- The gripping face of an air lock that stops a boring head from sliding along its rails.
- It covers the flat underside of a steel disc, 76 mm in diameter. In the disc's middle is a screw head, 17.9 mm wide and level with the surface, which must stay within reach of a key.
- It presses on a flat steel land. With the lock open, the disc's underside is 24.5 mm above the land; the cylinder can move the disc 25 mm.
- Load: 754 N at 6 bar and 1,005 N at 8 bar, straight down, held while boring. The head must not creep sideways.
- The land collects oil from the rails and chipboard dust.
- It locks and frees several times a day.
- Quantity: 600 a year.

Steel on an oily steel land would grip poorly, so the disc gets a rubber face. Nitrile rubber stands the oil, but it slips on it too. At 6 bar the lining holds about 450 N sideways on a clean, dry land, with a friction of 0.6, and perhaps only 75 N on an oily one, with 0.1. The smooth ring has no grooves to take up oil and dust, so on the land as it is the head may creep: the ring as drawn misses this need. It must get grooves in its lower face, from the hole to the rim, say eight, 3 mm wide and 1 mm deep; they raise the pressure at 8 bar only from 0.24 to 0.29 MPa. The grip of the grooved ring must then be measured on an oily, dusty land. Until it is shown to hold there, the land must be wiped clean before the head is locked. The ring is cut from sheet and glued to the disc.

It is as wide as the disc, 76 mm, to use all the area there is. The 22 mm hole leaves 2 mm all round the screw head, so a key reaches it with the lining in place. The remaining 4,156 mm² carries 1,005 N at 0.24 MPa.

The thickness comes from the cylinder's stroke. Without a lining the disc would meet the land with only 0.5 mm of stroke left. At 2 mm the lining touches after 22.5 mm, and 2.5 mm remains. The cylinder therefore still presses fully as the rubber squeezes and wears.

CAD program (build123d, mm):

```python
"""Lock lining."""

from build123d import *

CLAMP_DISC_D = 76
LINING_BORE, LINING_T = 22, 2


def turn(*profile, mode=Mode.ADD):
    """Revolves a closed profile of (diameter, height) about z."""
    with BuildSketch(Plane.XZ, mode=Mode.PRIVATE) as half:
        Polygon(*[(d / 2, z) for d, z in profile], align=None)
    revolve(half.sketch.faces(), Axis.Z, mode=mode)


outside = CLAMP_DISC_D
bore = LINING_BORE
height = LINING_T

with BuildPart() as ring:
    turn((bore, 0), (outside, 0), (outside, height), (bore, height))

result = ring.part
```
